Joint needed between a drone's leg and the level cross tube that carries battery and payload.

Datum: where the two axes meet. The leg is a 25 mm tube that runs through, leaning 20° from vertical with its top inboard. The cross tube is 16 mm, points inboard and ends about 20.7 mm from the datum. A 4 mm pin crosses the leg at the datum, square to both tubes. On one leg another fitting sits on the cross tube, with its near face 59.7 mm from the datum. A plate on top of that fitting, 11 to 14 mm above the cross tube's axis, comes nearer: over the tube it ends 55.7 mm from the datum, and beside the tube it runs on past the leg, with its edge 26 mm to one side of the leg's axis.

Each joint takes about 180 N downward from the cross tube in a 2 g pull-up, and shocks from landings at 1.5 m/s. Neither tube may turn or creep. The leg must slide out for replacement without the joint being taken off the cross tube. Outdoor use, wet and dirty. 400 a year.

One body grips both tubes. A collar 44 mm high surrounds the leg, and a nose at 70° to it takes the cross tube over 29 mm, in a seat from 20 to 50 mm off the datum. That stays 9.7 mm short of the neighbouring fitting, and the upper ear stays 5.7 mm short of the plate on top of it. Where that plate passes the leg, it clears the collar by 11 mm.

A single 1.5 mm slit runs from the leg's bore out through the nose, so the same three M3 screws close both seats. Two stand above and below the nose's end; the third sits below, nearer the leg. Loosen them, drive out the pin, and the leg slides through.

The weight doesn't rely on friction alone: the 4 mm pin carries it into the leg. Walls are about 2.5 mm round both bores, 25.1 and 16.1 mm.

I mill it from 6061 and anodise it. The collar is bored from its ends and the nose in soft jaws that tilt the part; the ears are cut from the sides. The slit is sawn in from the nose's end, about 40 mm deep to the leg's bore, with a 125 mm disc.

CAD program (CadQuery, mm):

```python
"""Leg clamp."""

import math
import cadquery as cq

SEAT_PLAY = 0.1
CLEAR = {3: 3.4, 4: 4.5, 5: 5.5, 6: 6.6}  # ISO 273, medium
SLIT = 1.5
LEAD_IN = 0.5
LEG_D = 25
CROSS_D = 16
SPLAY = 20
SOCKET_D = 30
LEG_PIN_D = 4
CLAMP_H, CLAMP_WEB, CLAMP_NOSE_D, CLAMP_SHOULDER, CLAMP_REACH, CLAMP_SEAT = 44, -10, 21, 23, 50, 20
CLAMP_EAR_W, CLAMP_SCREWS = 10, ((44, 14.5), (44, -14.5), (29, -14.5))
DOWN = (0, 0, -1)


def sin(degrees):
    return math.sin(math.radians(degrees))


def cos(degrees):
    return math.cos(math.radians(degrees))


def hole(at, along, d, depth):
    """The cutter for a plain hole from a point."""
    return cq.Workplane(cq.Plane(at, normal=along)).circle(d / 2).extrude(depth)


def seat(at, along, d, depth):
    """The cutter for a hole for a tube, pin or bearing, chamfered at its mouth."""
    lead_in = cq.Solid.makeCone(d / 2 + LEAD_IN, d / 2 - LEAD_IN, 2 * LEAD_IN, cq.Vector(at), cq.Vector(along))
    return hole(at, along, d, depth).union(cq.Workplane(obj=lead_in))


def make_leg_clamp():
    """z runs up the leg; the nose, which takes the cross tube, points inboard, 20 degrees up from x, and so lies level."""
    nose = cq.Plane((0, 0, 0), (0, 1, 0), (cos(SPLAY), 0, sin(SPLAY)))
    flat = cq.Plane((0, 0, 0), nose.zDir, (0, -1, 0))
    shoulder = cq.Workplane(nose).workplane(offset=CLAMP_SHOULDER)
    land, ear = CLAMP_NOSE_D / 2 + 0.3, CLAMP_SCREWS[0][1] + 4

    web = (
        cq.Sketch()
        .circle(SOCKET_D / 2)
        .push([(20, 0)])
        .rect(40, CLAMP_NOSE_D + 1)
        .reset()
        .clean()
        .vertices(cq.selectors.BoxSelector((5, -12, -1), (14, 12, 1)))
        .fillet(5.2)
        .reset()
    )
    part = (
        cq.Workplane("XY", origin=(0, 0, CLAMP_WEB))
        .placeSketch(web)
        .extrude(CLAMP_H / 2 - CLAMP_WEB)
        .cut(shoulder.rect(120, 120).extrude(60))
        .union(cq.Workplane("XY").cylinder(CLAMP_H, SOCKET_D / 2))
    )

    ribbed = (
        cq.Sketch()
        .circle(CLAMP_NOSE_D / 2)
        .rect(CLAMP_EAR_W, 40)
        .clean()
        .vertices(cq.selectors.BoxSelector((-6, -10, -1), (6, 10, 1)))
        .fillet(3.2)
        .reset()
    )
    ears = (
        cq.Sketch()
        .polygon([
            (CLAMP_SHOULDER, -ear), (CLAMP_REACH, -ear), (CLAMP_REACH, ear), (CLAMP_REACH - 11, ear),
            (CLAMP_REACH - 11, land),
            (CLAMP_SHOULDER + 0.6, land), (CLAMP_SHOULDER, land + 4.2),
            (CLAMP_SHOULDER, -ear),
        ])
        .vertices(">X or >Y")
        .fillet(4)
        .reset()
        .vertices(cq.selectors.BoxSelector((CLAMP_SHOULDER + 0.3, land - 0.5, -1), (CLAMP_REACH - 10, land + 0.5, 1)))
        .fillet(3.2)
        .reset()
    )
    part = part.union(
        shoulder.placeSketch(ribbed)
        .extrude(CLAMP_REACH - CLAMP_SHOULDER)
        .intersect(cq.Workplane(flat).placeSketch(ears).extrude(20, both=True))
    )

    part = (
        part.cut(seat((0, 0, CLAMP_H / 2), DOWN, LEG_D + SEAT_PLAY, CLAMP_H))
        .cut(seat(nose.zDir * CLAMP_REACH, nose.zDir * -1, CROSS_D + SEAT_PLAY, CLAMP_REACH - CLAMP_SEAT))
        .cut(cq.Workplane("XY").box(60, SLIT, 80, centered=(False, True, True)))
        .cut(hole((0, SOCKET_D, 0), (0, -1, 0), LEG_PIN_D, 2 * SOCKET_D))
    )
    for along, off in CLAMP_SCREWS:
        at = flat.toWorldCoords((along, off, 0))
        part = (
            part.cut(hole(at, (0, 1, 0), CLEAR[3], 10))
            .cut(hole(at + cq.Vector(0, CLAMP_EAR_W / 2, 0), (0, 1, 0), 6, 10))
            .cut(hole(at, (0, -1, 0), 3, 10))
        )
    return part


result = make_leg_clamp()
```
